A motor's brake leads come up through two slots in a flat pad, meet in a plug, and go down again. We need a lid over that spot, removable for service and tight to IP67 with a flat gasket.

Take the pad's surface as datum, with the origin midway between the slots. The slots are 16 mm wide and 7.7 mm long, centred 11.5 mm before and behind the origin. The mated plug lies between them, 8 mm wide, 14 mm long and 5.6 mm high. The pad offers 47 mm across the motor and 40 mm along it. M3 threads, 5.8 mm deep, stand at ±17 mm across and ±14.5 mm along. Two blind pockets thin the pad, each 7.3 mm wide and 21.7 mm long, centred 15.5 mm to either side of the origin.

The gasket is soft rubber, 1 mm thick, and wants about a fifth of squeeze however hard the screws are tightened. The lid also carries a label. Oil and coolant reach it. Quantity: 20,000 a year.

I die-cast the lid in A380 and design it to be used as cast, so that it needs only tumbling and paint. The walls have draft, and the screw holes are cored, narrowing from 4.2 to 3.4 mm.

It measures 44 x 39 mm and is 9.5 mm high without its feet. The 2 mm roof leaves 8.3 mm over the pad, enough for the plug and its leads. The rim is about 3 mm wide and closes outside both slots. The pad's pockets narrow the seal to 2.9 mm at the sides and 1.6 mm at the screw holes.

Rubber is a poor stop for a screw, so the four corners have feet 0.8 mm high. They meet the pad where the gasket's corners are cut off, take the screws' force, and leave the 1 mm gasket squeezed by 0.2 mm. The screw heads sit in open corners 3.3 mm below the flat top, so they stay under it. With M3 x 12 screws, 5 mm of thread engage. The top slopes down at the rear edge; the rest stays flat for the label.

The part in CadQuery (millimetres):

```python
"""Top cover.

z = 0 is the underside of the rim, 0.8 above the pad; y points to the front of the motor.
"""

import math
import cadquery as cq

LID_L = 39
LID_W = 44
LID_H = 9.5
LID_WALL = 2
LID_SEAT = 6.2
LID_SLOPE = (6.5, 3.5)
LID_SCREW_X = 17
LID_SCREW_Z = 14.5
GASKET_GAP = 0.8
FOOT_FROM = 3.3


def corners(x, y):
    return [(x, y), (-x, y), (-x, -y), (x, -y)]


def taper(length, angle):
    return length * math.tan(math.radians(angle))


LID_SCREWS = corners(LID_SCREW_X, LID_SCREW_Z)


def rounded(x, y, radius, points=((0, 0),)):
    """A sketch of rectangles with rounded corners."""
    return cq.Sketch().push(list(points)).rect(x, y).reset().vertices().fillet(radius).reset()


def lid_opening(inset=0.0):
    """The room in the top cover, clear of its corner bosses."""
    outer = ">X or <X or >Y or <Y"
    boss = 14.5 + 2 * inset
    return (
        cq.Sketch()
        .rect(LID_W - 2 * LID_WALL - 2.4 - 2 * inset, LID_L - 2 * LID_WALL - 2.4 - 2 * inset)
        .push(corners(LID_SCREW_X + 2, LID_SCREW_Z + 2))
        .rect(boss, boss, mode="s")
        .reset()
        .vertices(f"not({outer})")
        .fillet(5 + inset)
        .reset()
        .vertices(outer)
        .fillet(1.5 - inset)
        .reset()
    )


def lid_slope(inset=0.0):
    """What falls away at the rear end of the top cover."""
    (run, fall), rear = LID_SLOPE, -LID_L / 2
    return (
        cq.Workplane("YZ")
        .polyline([(rear, LID_H - fall - inset), (rear + 2 * run, LID_H + fall - inset), (rear, LID_H + fall)])
        .close()
        .extrude(LID_W, both=True)
    )


def lid_room():
    height = LID_H - LID_WALL
    top = lid_opening(taper(height, 5)).moved(cq.Location((0, 0, height)))
    return (
        cq.Workplane("XY")
        .placeSketch(lid_opening(), top)
        .loft(ruled=True)
        .cut(lid_slope(1.1 * LID_WALL))
    )


def beyond_screws(distance):
    """The four corners of the top cover, from a distance outside each screw."""
    places = [
        cq.Location((x, y, 0), (0, 0, 1), angle) * cq.Location((distance + LID_H / 2, 0, 0))
        for (x, y), angle in zip(LID_SCREWS, range(45, 360, 90))
    ]
    return cq.Sketch().push(places).rect(LID_H, 2 * LID_H).reset()


ends = beyond_screws(FOOT_FROM)

lid = (
    cq.Workplane("XY")
    .placeSketch(rounded(LID_W, LID_L, 3.5))
    .extrude(LID_H, taper=5)
    .faces(">Z")
    .edges()
    .fillet(1.2)
    .cut(lid_slope())
)

# the screw heads lie in open corners
heads = (
    cq.Workplane(cq.Plane((0, 0, LID_H + 0.5), (1, 0, 0), (0, 0, -1)))
    .placeSketch(rounded(11.6, 11.6, 3.8, corners(LID_SCREW_X + 2, LID_SCREW_Z + 2)))
    .extrude(LID_H + 0.5 - LID_SEAT, taper=5)
)
lid = lid.cut(heads).cut(lid_room())

# feet
feet = (
    cq.Workplane("XY")
    .placeSketch(rounded(LID_W - 0.6, LID_L - 0.6, 3.2))
    .extrude(-GASKET_GAP)
    .intersect(cq.Workplane("XY").placeSketch(ends).extrude(-GASKET_GAP))
)
lid = lid.union(feet)

screw_holes = (
    cq.Workplane("XY")
    .pushPoints(LID_SCREWS)
    .eachpoint(lambda loc: cq.Solid.makeCone(2.1, 1.7, LID_SEAT).moved(loc))
)
result = lid.cut(screw_holes)
```
